This part joins a drone's folding arm to its hub. Measured from the joint's face along the arm's axis, two hub plates lie 18 mm above and below the axis, with M4 screw holes 40 and 85 mm inboard and 10 mm to either side; the arm passes a 31 mm slot in the canopy 26 mm inboard, and a locking sleeve with an M40 x 1.5 thread engages from 13 to 21 mm inboard. The arm's 9 mm tongue, from 3.2 mm above to 5.8 mm below the axis with a 0.5 mm friction washer on each side, turns 110 degrees on a 6 mm shoulder screw with a 17 mm long shoulder and an M5 end, 10.5 mm to one side; disc springs under its head, 2.9 mm high as fitted, press the stack with 2,300 N. A cable plug of 15.5 x 8.2 mm must pass through, the rotor lifts with 90 N at 506 mm outboard, and 1,800 are needed a year.

Most of the shape is round about the arm's axis, so I turn it from 6061-T6 bar and mill the flats, fork and screw holes.

Two 8 mm flanges, 36 mm high, fill the space between the hub plates and take four M4 screws on each side. Between them the body narrows to 24 mm over a 21 mm bore. Even if this waist carried the whole 90 N x 0.587 m = 53 N m, it would see 53,000 / 562 = 94 MPa. The 28 mm neck passes the canopy's slot and sees 33 MPa.

The fork's slot is 10.08 mm high, 0.08 more than tongue and washers. Its upper lug is only 2 mm thick, so the springs can bend it down and close that gap. The lower lug is thick and holds the M5 thread.

The cable way is 20 mm wide, for a plug 17.5 mm across its corners. It is set 4.5 mm away from the pin's side, which leaves at least 2.7 mm of metal beside the pin's hole in both lugs. Where the way meets the bore, this offset narrows the opening to 16 mm, so the plug passes only with its 15.5 mm side parallel to the pin, and then with 0.7 mm to spare. The edge of the recess round the pin stops the folded arm at 110 degrees.

CAD program (build123d, mm):

```python
"""Arm root."""

import math
from build123d import *

def tan(a):
    return math.tan(math.radians(a))


M4 = 4
M4_CORE = 3.3
M5 = 5
M4_THREAD, M4_DRILLED = 8.7, 10  # depths of a blind M4 hole
HUB_GAP = 36
FOLD = 110
JOINT_D, LUG_R, LUG_BLEND = 38, 8.5, 2.5
PIN_Y = JOINT_D / 2 - LUG_R
RECESS = LUG_R * tan(FOLD / 2)  # its edge is the stop of the folded arm
RECESS_Y = PIN_Y - LUG_R - LUG_BLEND
WAY_D, WAY_Y, WAY_DEPTH = 20, -4.5, 14.5  # the cable way lies away from the pin, and an XT60 plug passes it
FORK_TOP = 5.8
FORK_LEAF = 2
TONGUE_T = 9
HINGE_WASHER_T = 0.5
SLOT_PLAY = 0.08  # lets the tongue in with its washers; the upper lug gives that much under the springs
SLOT_Z, SLOT_H = FORK_TOP - FORK_LEAF, TONGUE_T + 2 * HINGE_WASHER_T + SLOT_PLAY
HINGE_STACK = 2.9
PIN_D = 6
PIN_SEAT = 17.5
PIN_TOP = FORK_TOP + HINGE_STACK
ROOT_END, ROOT_FLANGE_D, ROOT_FLANGE_W, ROOT_FLANGE_T, ROOT_SPAN = -89, 45, 29, 8, 45
ROOT_WAIST, ROOT_NECK, ROOT_BORE, ROOT_SCREW_Y = 24, 28, 21, 10
ROOT_SCREWS = [(ROOT_END + ROOT_FLANGE_T / 2 + x, y) for x in (0, ROOT_SPAN) for y in (-ROOT_SCREW_Y, ROOT_SCREW_Y)]
LOCK_D = 40
LOCK_FROM = -21
LOCK_TO = -13
FLIP = Rot(180, 0, 0)
TO_MINUS_X = Rot(0, 90, 0)


def section(points, plane=Plane.XZ):
    """A polygon; a third number rounds that corner."""
    with BuildSketch(plane) as sketch:
        Polygon(*(p[:2] for p in points), align=None)
        for x, y, r in (p for p in points if len(p) == 3):
            fillet(sketch.vertices().sort_by_distance((x, y, 0))[0], r)
    return sketch.sketch


def turned(profile, plane=Plane.XZ):
    """Half section about z from (diameter, z) points, or about x on Plane.YX."""
    return section([(d / 2, *rest) for d, *rest in profile], plane)


def lug_plan(side, back):
    """Plan of a joint's end: its face, and the lug that stands out of it toward side."""
    with BuildSketch() as plan:
        Rectangle(back, 2 * ROOT_FLANGE_D, align=(Align.MAX if side > 0 else Align.MIN, Align.CENTER))
        with Locations((0, PIN_Y)):
            Circle(LUG_R)
        fillet(plan.vertices().sort_by_distance((0, PIN_Y - LUG_R, 0))[0], LUG_BLEND)
    return plan.sketch


def recess_plan(side, z):
    """The corner round the pin that is cut back toward side, at height z."""
    return section([(-side * JOINT_D, RECESS_Y), (side * RECESS, RECESS_Y, LUG_BLEND), (side * RECESS, JOINT_D), (-side * JOINT_D, JOINT_D)], Plane.XY.offset(z))


ROOT_OUTER = ROOT_END + ROOT_SPAN
BORE_END = WAY_DEPTH - 0.5
ROOT_NOSE = [(JOINT_D, LUG_R), (JOINT_D, LOCK_TO), (LOCK_D, LOCK_TO - 1), (LOCK_D, LOCK_FROM)]
ROOT_SPOOL = [(ROOT_NECK, LOCK_FROM), (ROOT_NECK, ROOT_OUTER + ROOT_FLANGE_T), (ROOT_FLANGE_D, ROOT_OUTER + ROOT_FLANGE_T), (ROOT_FLANGE_D, ROOT_OUTER), (ROOT_WAIST, ROOT_OUTER), (ROOT_WAIST, ROOT_END + ROOT_FLANGE_T),
              (ROOT_FLANGE_D, ROOT_END + ROOT_FLANGE_T), (ROOT_FLANGE_D, ROOT_END)]

with BuildPart() as root:
    revolve(turned([*ROOT_NOSE, *ROOT_SPOOL, (ROOT_BORE + 1.6, ROOT_END), (ROOT_BORE, ROOT_END + 0.8), (ROOT_BORE, -BORE_END), (0, -BORE_END), (0, LUG_R)], Plane.YX), Axis.X)
    with Locations(Pos(LUG_R, WAY_Y, 0) * TO_MINUS_X):
        Hole(WAY_D / 2, LUG_R + WAY_DEPTH)
    extrude(lug_plan(1, -ROOT_END), JOINT_D, both=True, mode=Mode.INTERSECT)
    for turn, across in ((0, HUB_GAP), (90, ROOT_FLANGE_W), (180, HUB_GAP), (270, ROOT_FLANGE_W)):
        with Locations(Rot(turn, 0, 0) * Pos(ROOT_END, 0, across / 2)):
            Box(ROOT_SPAN + ROOT_FLANGE_T, ROOT_FLANGE_D, ROOT_FLANGE_D, align=(Align.MIN, Align.CENTER, Align.MIN), mode=Mode.SUBTRACT)
    with Locations((-RECESS, 0, SLOT_Z)):
        Box(JOINT_D, 2 * JOINT_D, SLOT_H, align=(Align.MIN, Align.CENTER, Align.MAX), mode=Mode.SUBTRACT)
    extrude(recess_plan(-1, FORK_TOP), JOINT_D, dir=(0, 0, 1), mode=Mode.SUBTRACT)
    with Locations((0, PIN_Y, PIN_TOP)):
        CounterBoreHole(M5 / 2, PIN_D / 2, PIN_SEAT)
    with Locations(Pos(0, 0, HUB_GAP / 2), FLIP * Pos(0, 0, HUB_GAP / 2)):
        with Locations(*ROOT_SCREWS):
            Hole(M4 / 2, M4_THREAD)
            Hole(M4_CORE / 2, M4_DRILLED)

result = root.part
```
